A toy robot's head turns from side to side as it walks, and this part passes the motion from a fork to the neck. It must carry the 2 mN m that the head needs, yet slip when a child twists the head. Measure from the neck's axis and the top of its flange. The neck is 10 mm across, the flange below it 11.8 mm, and a stop on the neck begins 1.8 mm above the flange. The fork has two round prongs, 1.8 mm thick and 1.85 mm apart, lying along a radius; their centres are 1.7 mm below the flange's top, their tips 6.15 mm from the axis, and they move 1.9 mm to each side. The hub that carries them begins at 12.8 mm. The part goes on from the side, after the head is closed. We need 100,000 a year.

The neck is already closed when this part arrives, so it has to be an open ring that snaps on. I mould it in acetal, which springs back and slides well on the neck.

The ring's bore is 9.4 mm on a 10 mm neck, and that squeeze makes the friction. The neck springs each end of the mouth out by 0.45 mm, so each presses on it with about 3 N, and the back of the ring with as much. With a friction of 0.2, those 9 N on a radius of 5 mm slip at about 9 mN m when new, which a child's hand easily exceeds. Acetal loses about half of such a force over the months, which leaves 4 to 5 mN m, still twice what the head needs; this is to be tested, new and aged. The mouth is 8 mm wide, with flared ends that lead the neck in. The ring is 1.5 mm thick in the 1.8 mm space, and its wall is 1.6 mm.

Opposite the mouth, a 1.6 mm pin hangs down between the prongs with 0.25 mm of play. It is drawn 6.8 mm from the axis, but the neck pushes the back of the ring out by 0.3 mm, so it stands at 7.1 mm and passes the flange by 0.4 mm. At that radius 1.9 mm of fork travel turns the head about 15 degrees. The pin is 3.6 mm long and reaches right past the prongs.

The model, in CadQuery:

```python
"""Neck clip. Grips the neck with about 9 mN m when new, and slips when a child twists the head.
The neck's axis is at x = y = 0, and the top of its flange at z = 145.6."""

import cadquery as cq

NECK_D = 10
CLIP_Z, CLIP_W, CLIP_GRIP, CLIP_MOUTH = (145.7, 147.2), 1.6, 0.3, 8  # the neck's friction clip
CLIP_PIN_X, CLIP_PIN_D = 6.8, 1.6  # runs in the fork; its place before the ring is sprung on the neck
FORK_Z = 143.9


r, (low, high) = NECK_D / 2 - CLIP_GRIP, CLIP_Z
half = CLIP_MOUTH / 2

ring = cq.Workplane("XY", origin=(0, 0, low)).circle(r + CLIP_W).extrude(high - low)
lug = (
    cq.Workplane("XY", origin=(CLIP_PIN_X - 1, 0, low))
    .slot2D(2 + CLIP_PIN_D + 0.6, CLIP_PIN_D + 0.6)
    .extrude(high - low)
)
bore = cq.Workplane("XY", origin=(0, 0, low)).circle(r).extrude(high - low)
mouth = (
    cq.Workplane("XY", origin=(0, 0, low))
    .polyline([(0, half), (-3, half), (-8, half + 2), (-8, -half - 2), (-3, -half), (0, -half)])
    .close()
    .extrude(high - low)
)
pin = (
    cq.Workplane("XY", origin=(CLIP_PIN_X, 0, low))
    .circle(CLIP_PIN_D / 2)
    .extrude(-(low - FORK_Z + 1.8))
)

result = ring.union(lug).cut(bore).cut(mouth).union(pin)
```
